The largest joint drives of our walking robot need a hollow motor shaft, six to a robot and 600 a year. It turns at up to 3300 rpm and passes 6.8 N m from the magnet ring to the sun gear.

Distances run back from the front bearing's front face, in mm:
- 0 to 4: ball bearing, bore 20.
- 4 to 25.5: the sun gear's hub, bore 21 H6, pushed on from the front before that bearing.
- 27.5 to 39.5: magnet ring, bore 69, bonded on.
- 37 to 44: rear ball bearing, bore 20, inner ring 23.7 across. Its fixed housing is 36 across.
- From 44: an encoder hub with an M20 × 0.5 thread clamps the rear bearing; nothing may pass 48.1.

The boss of a fixed seal plate, 35 across, ends at 24.9. A tube 17 across runs through the shaft and turns at another speed. The space is dry and warm.

Every diameter grows from the ends towards the middle, so each neighbour slides on freely until its own seat. The sun gear's 21 mm bore passes the 20 mm front journal and then grips a seat of 21.04 mm.

The 17.8 mm bore leaves 0.4 mm round the tube. Under the sun the wall is still 1.6 mm, and 6.8 N m causes only about 8 MPa of shear there. Aluminium 7075-T6 is therefore enough, and keeps the fast-turning mass low.

A disc carries the magnet ring. It starts behind the seal plate and is 4.7 mm thick. The ring is bonded on 3.1 mm of its length, ahead of a 0.4 mm lead-in, and stands against a small rim that sets its place. The disc ends well ahead of the rear bearing's housing, which reaches into the ring.

A collar of 23.2 mm backs the rear bearing and stays inside its inner ring, off the seal. The whole shaft is turned from bar, 48.1 mm long, with the fine thread cut at the rear.

The part in FreeCAD (millimetres):

```python
"""Large rotor shaft. Its rear end has a fine thread for the encoder's hub.

z = 0 is the drive's output face, 9.5 ahead of the front bearing's front face; the shaft runs back toward -z.
"""

import FreeCAD as App
import Part
from FreeCAD import Vector

PRESS = 0.04
BOND = 0.04
LIGHT_FIT = 0.01
LEAD_IN = 0.4
BEARINGS = {"6704": (20, 22.6, 27, 4), "6804": (20, 23.7, 32, 7)}  # bore, inner ring, outside, width; all have two rubber seals


def turned(profile):
    """Revolves (radius, z) corners about z; a third number is that corner's chamfer."""
    corners = []
    for k, (r, z, *edge) in enumerate(profile):
        here = Vector(r, 0, z)
        near = [Vector(p[0], 0, p[1]) for p in (profile[k - 1], profile[(k + 1) % len(profile)])]
        corners += [here + (p - here).normalize() * edge[0] for p in near] if edge else [here]
    section = Part.Face(Part.makePolygon(corners + corners[:1]))
    return section.revolve(Vector(0, 0, 0), Vector(0, 0, 1), 360)


length = 68
roller = (60, 76, 8)  # crossed-roller bearing: bore, outside, width
gears = (0.8, 35, 25, 20, 5, 6.5)  # planetary: module, teeth of the sun and of a planet's rear and front step, planets, width of a step
step = 26  # seat of the ring gear's flange, below the output face
ring_screw = (4, 10, 88, 3, 6)  # thread, length, circle, grip, count
stator = (100, 78, 18)  # outside, bore, length
magnets = 4  # depth of the rotor ring
balls = ("6704", "6804")  # the rotor's front and rear bearing
tube = (17, 14)  # outside, bore

LIP_END = 3
HUB_SPIGOT = 1.5
PARTITION = 1.2
SHIELD_DEPTH = 7
COVER_DEPTH = 6.5
BOARD_THICK = 1.6
WINDING_HEAD, WINDING_GAP = 3, 1  # beyond the laminations, and from there to any metal
DISC_GAP = 1.3
RUN_OUT = 1

roller_end = -LIP_END - roller[2]
hub_face = roller_end + HUB_SPIGOT  # of the reducer's output, whose spigot enters the roller bearing
ball_end = hub_face - BEARINGS[balls[0]][3]
# Front and rear face of the planets' front step, and of their rear step.
start, wide = ball_end - 2, gears[5]
rows = (start, start - wide), (start - wide - 0.5, start - 2 * wide - 0.5)
partition = rows[1][1] - 2  # the seal plate's front face
seal_end = partition - PARTITION - 2.2
stator_face = -step - ring_screw[3] - ring_screw[0] - WINDING_GAP
rear = COVER_DEPTH + SHIELD_DEPTH - length

sun_seat = BEARINGS[balls[0]][0] + 1  # larger than the journal, which passes it freely
rotor_bore = stator[1] - 1 - 2 * magnets
board_face = rear - SHIELD_DEPTH + 1 + BOARD_THICK
rear_ball = rear + 1  # where the rear rotor bearing stands
motor_disc_face = board_face + DISC_GAP

bore_d, _, _, width = BEARINGS[balls[1]]
journal, collar, tight = (bore_d + LIGHT_FIT) / 2, bore_d / 2 + 1.6, (sun_seat + PRESS) / 2
way, seat, gear, stop = tube[0] / 2 + 0.4, (rotor_bore - BOND) / 2, seal_end - 0.6, stator_face - WINDING_HEAD
back, end = rear_ball + width, motor_disc_face
shaft = turned([(way, hub_face), (journal, hub_face, 0.3), (journal, ball_end), (tight, ball_end, 0.3), (tight, gear),
                (collar, gear), (collar, stop + 1.2), (seat + 1.5, stop + 1.2), (seat + 1.5, stop), (seat, stop), (seat, stop - 3.5, LEAD_IN),
                (collar, stop - 3.5), (collar, back), (journal, back), (journal, rear_ball + RUN_OUT), (bore_d / 2, rear_ball),
                (bore_d / 2, end, 0.3), (way, end)])

result = shaft
Part.show(result)
```
